On each flank of a guide robot a cover hides the drive wheel. It is lifted off for service.

- Datum: a point on the flat flank, 226 mm above the floor, straight above the axle.
- The opening's rim is a circle of radius 254 mm, cut off level 164 mm below the datum, where it is about 400 mm wide.
- Wheel axle: 26 mm below the datum. Its end screw, 14 mm wide, stands 4 mm outside the flank's plane, and moves up 5 mm and down 14 mm.
- Two hooks need flat faces at ±110 mm, 30 mm wide, from 187 to 201 mm above the datum. Two blocks need them at ±176 mm, 30 mm wide, from 152 to 164 mm below it.
- The cover may stand out 15 mm from the flank.
- It meets knocks from bags and shoes.
- Left and right are alike: 24 a year.

A flat disc would hit the axle's end screw, which stands 4 mm outside the flank. So the cover is slightly domed, 10 mm at its middle. With the wheel at its lowest, about 5 mm stay free inside. The doming also stiffens a sheet more than half a metre wide.

Such a shallow form suits vacuum forming over a simple tool. I use ABS, 3 mm thick, and rout the outline afterwards. Over all it stands out 13 mm.

The dome ends at a radius of 214 mm. Outside it the panel is flat, so hooks and blocks are glued to practically plane faces.

Its edge has a radius of 255 mm, 1 mm more than the opening, so that no gap shows. Below, it is cut straight at 164 mm, 402 mm wide. The outline is symmetrical, and one tool serves both flanks.

CAD program (CadQuery, mm):

```python
"""Side panel."""

import math
import cadquery as cq

WALL = 3
SKIRT_Z = 62  # the hull stands on the skirt ring at this height
SKIRT_ARCS = ((354, 440), (392, 387))  # the skirt's bow ahead and behind: its distance from the axle, its radius
SIDE_X = 335  # the flat sides, on which the side panels lie
FENDER_Z, FENDER_R, FENDER_HALF = 226, 340, 505  # both fenders are one spheroid about a line above the axle
PANEL_CROWN, PANEL_CROWN_R = 10, 214  # the side panels' dome


def panel_edge():
    """The panel's edge, 1 outside the rim of the hull's opening and about 2 at its foot: its radius, and half its width at the skirt."""
    radius = FENDER_R * math.sqrt(1 - (SIDE_X / FENDER_HALF) ** 2) + 1
    foot = SKIRT_ARCS[0][0] - SKIRT_ARCS[0][1] + math.sqrt(SKIRT_ARCS[0][1] ** 2 - SIDE_X**2)
    return radius, round(foot) + 2


def panel_dome(lift):
    """All that lies under the side panel's dome, lifted by so much; z is outward."""
    knee = (0.75 * PANEL_CROWN_R, lift + 0.25 * PANEL_CROWN)
    return (
        cq.Workplane("XZ")
        .moveTo(0, lift - 20)
        .lineTo(320, lift - 20)
        .lineTo(320, lift)
        .lineTo(PANEL_CROWN_R, lift)
        .tangentArcPoint(knee, relative=False)
        .tangentArcPoint((0, lift + PANEL_CROWN), relative=False)
        .close()
        .revolve(360, (0, 0), (0, 1))
    )


def panel_outline():
    radius, foot = panel_edge()
    bottom = SKIRT_Z - FENDER_Z
    corner = -math.sqrt(radius**2 - foot**2)  # where the foot's sides meet the round edge
    return (
        cq.Workplane("XY")
        .moveTo(-foot, bottom)
        .lineTo(foot, bottom)
        .lineTo(foot, corner)
        .threePointArc((0, radius), (-foot, corner))
        .close()
        .extrude(2 * PANEL_CROWN, both=True)
        .edges("|Z")
        .edges(">Y")
        .fillet(12)
    )


result = panel_dome(WALL).cut(panel_dome(0)).intersect(panel_outline())
```
